A welding positioner's head tilts on two trunnions; this one also carries the wheel that tilts it. Distances are from its seat on the head.
- Head: 8 mm steel cheek with a 20 mm bore and four M6 threads on a 46 mm circle.
- Worm wheel: 30 mm bore, 50 mm hub, 19.5 mm long in all, from 9 to 28.5 mm. It transmits 57 N m through an 8 x 7 x 18 mm parallel key and an interference fit.
- Bush: 25 mm bore, dry, 11.5 mm long. Its flange starts at 40.5 mm and takes side thrust through a 0.5 mm shim.
- Radial load at the bush: about 1.1 kN.
- Slow hand movement over 90 degrees, dusty air.
- 600 a year.

Everything here is round and concentric, so it is turned from C45 in one piece, with only the key seat milled.

A 62 x 9 mm flange bolts to the cheek, centred by a 5 mm long spigot. The wheel's hub covers the whole screw circle, so the four M6 heads are countersunk flush, and the screws are tightened, with thread locker, before the wheel is pressed on.

The neck is 30.05 mm for the pressed wheel. 57 N m twists it with about 11 MPa. If the key carried everything, the force would be 57 / 0.015 = 3.8 kN on 10 mm of straight length and 3.5 mm of flank, half the key's height, or 109 MPa, which C45 takes.

At 39.95 mm the neck steps down to a 24.95 mm journal. That shoulder bears on the shim and leaves 0.05 mm of play. The journal is 10.5 mm long and has a 1 mm chamfer, so it enters the bush without scraping the lining.

The model, in CadQuery:

```python
"""Right trunnion."""

import math
import cadquery as cq

CLEAR = {3: 3.4, 4: 4.5, 5: 5.5, 6: 6.6, 8: 9, 10: 11}
SUNK_HEAD = 2.24  # ISO 10642 head, in diameters
LEAD_IN = 0.5
PLATE = 5  # thickness of the frame's upright
UPRIGHT_X = 137
FLANGE_SPIGOT_L = 3.5
PIVOT_BUSH = (25, 28, 11.5, 35, 1.5)  # bore, outside, length, flange, flange thickness
JOURNAL_D, JOURNAL_L, END_PLAY = 24.95, 10.5, 0.05  # play on each side
SHIM = (25.06, 35, 0.5)  # DIN 988; its thickness is picked to suit the frame's width
THRUST_X = UPRIGHT_X + PLATE - FLANGE_SPIGOT_L - PIVOT_BUSH[4] - SHIM[2] - END_PLAY
TRUNNION_SEAT = 0.5
TRUNNION_D, TRUNNION_PCD, TRUNNION_SPIGOT, TRUNNION_SPIGOT_L = 62, 46, 20, 5
TRUNNION_T, TRUNNION_NECK = 9, 30
WHEEL_KEY = (8, 7, 18)
HEAD_RIGHT = 97
KEY_SEAT = {5: (3, 2.3), 8: (4, 3.3)}  # DIN 6885: depth in the shaft and in the hub


def polar(r, degrees):
    return r * math.cos(math.radians(degrees)), r * math.sin(math.radians(degrees))


def circle_of(pcd, count, first=0):
    return [polar(pcd / 2, first + 360 * k / count) for k in range(count)]


def half_section(points):
    """The section of a round piece, from (diameter, z) corners."""
    return cq.Workplane("XZ").polyline([(d / 2, z) for d, z in points]).close()


def key_seat(shaft, key, z):
    """DIN 6885 seat in a shaft along z, on +x."""
    return (
        cq.Workplane("YZ", origin=(shaft / 2 - KEY_SEAT[key[0]][0], 0, z))
        .slot2D(key[2], key[0], 90)
        .extrude(key[1])
    )


RIGHT_HUB_L = THRUST_X - HEAD_RIGHT + TRUNNION_SEAT
WHEEL_BORE, WHEEL_SEAT = TRUNNION_NECK, TRUNNION_NECK + 0.05  # H7/u6
WHEEL_KEY_Z = TRUNNION_T + 1 + WHEEL_KEY[2] / 2
TRUNNION_SCREWS = circle_of(TRUNNION_PCD, 4, 45)


def trunnion(neck, length):
    spigot, end = TRUNNION_SPIGOT - 0.04, length + JOURNAL_L
    return (
        half_section([
            (0, -TRUNNION_SPIGOT_L), (TRUNNION_SPIGOT - 1, -TRUNNION_SPIGOT_L),
            (spigot, LEAD_IN - TRUNNION_SPIGOT_L), (spigot, 0),
            (TRUNNION_D - 1, 0), (TRUNNION_D, LEAD_IN),
            (TRUNNION_D, TRUNNION_T - LEAD_IN), (TRUNNION_D - 1, TRUNNION_T),
            (neck, TRUNNION_T), (neck, length - LEAD_IN), (neck - 1, length),
            (JOURNAL_D, length), (JOURNAL_D, end - 1), (JOURNAL_D - 2, end), (0, end),
        ])
        .revolve(360, (0, 0), (0, 1))
        .copyWorkplane(cq.Workplane("XY", origin=(0, 0, TRUNNION_T)))
        .pushPoints(TRUNNION_SCREWS)
        .cskHole(CLEAR[6], 2 * SUNK_HEAD * 3, 90)
    )


result = trunnion(WHEEL_SEAT, RIGHT_HUB_L).cut(key_seat(WHEEL_BORE, WHEEL_KEY, WHEEL_KEY_Z))
```
